A small walking robot's shin consists of two servos, which this piece must hold together. Datum: the knee axis; y backward, z up.

- Each servo is 37.5 × 20 and 28 across, its axis 10 from the nose. The knee servo's tail points forward and down, 36.5° from vertical. The ankle axis is at z −47, and that servo's tail points forward and up, square to the first.
- M2 bolts pass through the servos at (y, z): (−9.9, 0.1), (−21.1, −15.5), (−8.7, −24.7), (−9.4, −50.0), (−24.7, −38.3).
- At each axis a hexagonal stub stands 1.8 out of one face.
- The foot's upper surface is at z −62. It tilts about the ankle, toes 40° up and 47° down. Behind the ankle it carries a roll servo, whose front face is 23.7 from the ankle axis, reaches 10 above and below it, has edges rounded to 0.5 and extends sideways behind the cover's outer wall.
- A 2 mm lead must pass the ankle servo from front to back, out of the foot's reach.
- Each servo can stall at 0.29 N m.
- Left and right legs should share the design; 6,000 a year.

The bolts pass through both servos from side to side, so the cover is a U that holds both faces and is open at the back, where the servos slide in. It is injection-moulded in ABS. The inside is 28.0 mm wide at the front and about 28.8 at the rear edge, which gives both draft and an easy start.

At stall the ankle servo's two bolts, 19.2 mm apart, carry 290 / 19.2 = 15 N each; the knee servo's outermost, 25 mm apart, carry 12 N. Side walls of 3 mm take that; the front is 2.4 mm.

Two ribs in the angle between the tails seat the servos, so that their holes line up with the cover's. Grooves open to the back let the stubs slide in. Another groove, 2.1 mm deep, runs back along each wall for the lead and leaves 0.9 mm outside it.

The lower edge follows the ankle servo 1 mm below it. It therefore rises forward at 36.5° and makes room for raised toes. Lowered toes set the rear edge: at 47°, with the foot square to the shin, the roll servo's upper edge comes forward to y 9.1. Side walls that reached back to y 9.5 would meet it at 46°, so they end at y 8.5, which leaves 0.6 mm. Their lower rear corner is rounded to 11, which keeps 2 mm of wall obliquely behind and below the round window at the ankle; 12 would leave 1 mm. Hexagon pockets on both sides take nuts or bolt heads, so one cover fits either leg.

The model, in CadQuery:

```python
"""Shin cover."""

import math
import cadquery as cq

DRAFT = 0.6
SLOPE = math.tan(math.radians(DRAFT))
BOLT_HOLE = 2.2
NUT_POCKET = 4.05
TAIL = 27.5
DEPTH = 28
ROW, TAIL_ROW = 8, 7.7
NOTCH_X, TAIL_X = 5.8, 25
THRUST = 0.05
STUB_TOP = 29.8
SHIN = 47
KNEE_SERVO_ANGLE = 36.5
SHIN_WALL, SHIN_SIDE, SHIN_BACK, SHIN_CORNER, SHIN_CROWN, SHIN_WINDOW, SHIN_RIM = 2.4, 3, 8.5, 5.5, 0.9, 10.5, 0.5  # the back clears the roll servo with the toes 47 degrees down
SHIN_ROWS = [(20, 17), (10, 22.2), (0, 26.6), (-10, 30), (-20, 32.2), (-30, 33.4), (-40, 33.8), (-50, 33.8), (-60, 33.8)]  # height, front
CRADLE_X, CRADLE_T = 8.5, 1.5
BUS_D = 2  # a twisted bus lead
DUCT, DUCT_Z, DUCT_FRONT = BUS_D + 0.1, -31.5, -27.5
SHIN_TOP, SHIN_SEAT_Y, SHIN_UNDER, SHIN_HEEL_R = 10.3, -28, 11, 11  # the heel's radius leaves 2 mm obliquely behind and below the ankle's window
PAD_HALF, PAD_TOP, PAD_FOOT, PAD_R, PAD_RIM, PAD_BLEND = 11, 16, -7, 8, 1, 2.5
PAD_ROWS = [(20, 26.8), (10, 28.6), (0, 29.8), (-10, 30.3)]


def outline(*corners):
    """A polygon; a third number rounds that corner."""
    wire = cq.Wire.makePolygon([cq.Vector(*c[:2]) for c in corners], close=True)
    for c in corners:
        if len(c) > 2:
            place = cq.Vector(*c[:2])
            corner = min(wire.Vertices(), key=lambda v: (v.Center() - place).Length)
            wire = wire.fillet2D(c[2], [corner])
    return cq.Sketch().face(wire)


def across(sketch):
    """A sketch of the side view, extruded over the whole width."""
    return cq.Workplane("YZ", origin=(-20, 0, 0)).placeSketch(sketch).extrude(40)


def bar(x, z, width, height, start, end, slope):
    """A rectangular bar along y; it narrows toward the end."""
    narrow = 2 * abs(end - start) * slope
    return (
        cq.Workplane("XZ", origin=(x, start, z))
        .rect(width, height)
        .workplane(offset=start - end)
        .rect(width - narrow, height - narrow)
        .loft(ruled=True)
    )


def shin_inside(y):
    """Half the width between the shin cover's walls, which open toward the back."""
    return DEPTH / 2 + (y - SHIN_SEAT_Y) * SLOPE


def shin_section(z, front, wall):
    """A U with a crowned front, so much outside the cover's inner face."""
    back, edge = SHIN_BACK + 4, SHIN_CROWN + SHIN_WALL - wall - front
    r = SHIN_CORNER - SHIN_WALL + wall
    side = wall * SHIN_SIDE / SHIN_WALL
    back_x = shin_inside(back) + side
    x, y = shin_inside(edge + r) + side, edge + r
    lean, turn = math.radians(DRAFT), math.radians(DRAFT + 80)
    crown_x = x - r * math.cos(lean) + r * math.cos(turn)
    crown_y = y + r * math.sin(lean) - r * math.sin(turn)
    return (
        cq.Workplane("XY", origin=(0, 0, z))
        .moveTo(back_x, back)
        .lineTo(x, y)
        .tangentArcPoint((crown_x, crown_y), relative=False)
        .tangentArcPoint((-crown_x, crown_y), relative=False)
        .tangentArcPoint((-x, y), relative=False)
        .lineTo(-back_x, back)
        .close()
        .val()
    )


def pad_section(z, front, wall):
    y, half = SHIN_WALL - wall - front, PAD_HALF + 3
    return (
        cq.Workplane("XY", origin=(0, 0, z))
        .moveTo(-half, y + 1.6)
        .threePointArc((0, y), (half, y + 1.6))
        .lineTo(half, -10)
        .lineTo(-half, -10)
        .close()
        .val()
    )


def pad_outline(inset):
    """The knee pad from the front"""
    half, foot, r = PAD_HALF - inset, PAD_FOOT + inset, PAD_R - inset
    return outline((-half, 24), (-half, foot, r), (half, foot, r), (half, 24))


def shin_body(wall):
    """All that lies inside the shin cover, with so much of its wall."""
    inset = SHIN_WALL - wall
    depth = 34 - 12
    sides = (
        cq.Workplane("XZ", origin=(0, -12, 0))
        .placeSketch(
            pad_outline(inset),
            pad_outline(inset + depth * math.tan(math.radians(1))).moved(cq.Location(cq.Vector(0, 0, depth))),
        )
        .loft(ruled=True)
    )
    pad = cq.Workplane(obj=cq.Solid.makeLoft([pad_section(z, front, wall) for z, front in PAD_ROWS])).intersect(sides)
    if wall:
        pad = pad.faces("<Y").edges("not >Z").fillet(PAD_RIM)
    shin = cq.Workplane(obj=cq.Solid.makeLoft([shin_section(z, front, wall) for z, front in SHIN_ROWS]))
    body = pad.union(shin)
    if wall:

        def is_seam(edge):
            """Whether the pad and the shin meet in this edge, below the pad's top"""
            middle = edge.positionAt(0.5)
            point = cq.Vertex.makeVertex(*middle.toTuple())
            return middle.z < PAD_TOP and all(point.distance(part.val()) < 1e-3 for part in (pad, shin))

        body = body.newObject([edge for edge in body.edges().vals() if is_seam(edge)]).fillet(PAD_BLEND)
    return body


def shin_spot(servo, along, across):
    """Where a point of the knee servo (0) or the ankle servo (1) lies on the cover's side; across is forward."""
    a = math.radians(KNEE_SERVO_ANGLE)
    if servo == 0:
        return -along * math.sin(a) - across * math.cos(a), -along * math.cos(a) + across * math.sin(a)
    return -along * math.cos(a) - across * math.sin(a), -SHIN + along * math.sin(a) - across * math.cos(a)


SHIN_BOLTS = [(0, NOTCH_X, ROW), (0, TAIL_X, TAIL_ROW), (0, TAIL_X, -TAIL_ROW), (1, NOTCH_X, ROW), (1, TAIL_X, TAIL_ROW)]
SHIN_HOLES = [shin_spot(*bolt) for bolt in SHIN_BOLTS]
SHIN_POCKET, STUB_WAY = DEPTH / 2 + 2.2, STUB_TOP - DEPTH / 2 + 0.05
SHIN_HEEL = shin_spot(1, -(SHIN_BACK + SHIN_UNDER * math.sin(math.radians(KNEE_SERVO_ANGLE))) / math.cos(math.radians(KNEE_SERVO_ANGLE)), SHIN_UNDER)
SHIN_EDGE = [(*SHIN_HEEL, SHIN_HEEL_R), (SHIN_BACK, SHIN_TOP - 0.5, 9), (-18, SHIN_TOP + 0.7, 8), (-26, PAD_TOP), (-38, PAD_TOP + 1), shin_spot(1, 39, SHIN_UNDER)]


def stub_way(z):
    """A servo's hexagon slides in here"""
    return bar(0, z, 2 * STUB_WAY, 2 * 2.65, 0, SHIN_BACK + 2, -SLOPE)


def duct():
    """A groove in each side wall takes a lead past the ankle servo to the back, high above the sole"""
    return bar(0, DUCT_Z, DEPTH + 2 * DUCT, DUCT, DUCT_FRONT, SHIN_BACK + 2, -SLOPE)


def cradle():
    """Two wedges in the angle between the servos' tails: seated on them, the servos have their holes in line with the cover's"""
    tail = TAIL + THRUST
    knee, apex, ankle = shin_spot(0, tail, ROW), shin_spot(0, tail, tail - SHIN * math.sin(math.radians(KNEE_SERVO_ANGLE))), shin_spot(1, tail, ROW)
    foot = DUCT_Z + DUCT
    left, right = [bar(side * CRADLE_X, foot / 2, CRADLE_T, -foot, SHIN_SEAT_Y - 5, -10, SLOPE) for side in (-1, 1)]
    return left.union(right).intersect(across(outline(knee, (*apex, 1), ankle, (-40, ankle[1] - 1), (-40, knee[1] + 1))))


cover = shin_body(SHIN_WALL).intersect(across(outline(*SHIN_EDGE)))
cover = cover.cut(shin_body(0).cut(cradle()))
cover = cover.cut(cq.Workplane("YZ", origin=(-20, 0, 0)).pushPoints(SHIN_HOLES).circle(BOLT_HOLE / 2).extrude(40))
for z in (0, -SHIN):
    cover = cover.cut(stub_way(z))
cover = cover.cut(duct())

mouth = shin_inside(SHIN_BACK) + SHIN_SIDE
cover = cover.cut(
    cq.Workplane("YZ", origin=(-mouth, 0, 0)).pushPoints([(0, 0), (0, -SHIN)]).circle(SHIN_WINDOW / 2).extrude(2 * mouth)
)
for side in (-1, 1):
    for z in (0, -SHIN):
        cover = cover.cut(
            cq.Workplane(
                obj=cq.Solid.makeCone(
                    SHIN_WINDOW / 2 + SHIN_RIM, SHIN_WINDOW / 2, SHIN_RIM, cq.Vector(side * mouth, 0, z), cq.Vector(-side, 0, 0)
                )
            )
        )
    cover = cover.cut(
        cq.Workplane("YZ", origin=(side * SHIN_POCKET, 0, 0))
        .pushPoints(SHIN_HOLES)
        .polygon(6, NUT_POCKET / math.cos(math.radians(30)))
        .extrude(side * (20 - SHIN_POCKET))
    )

result = cover
```
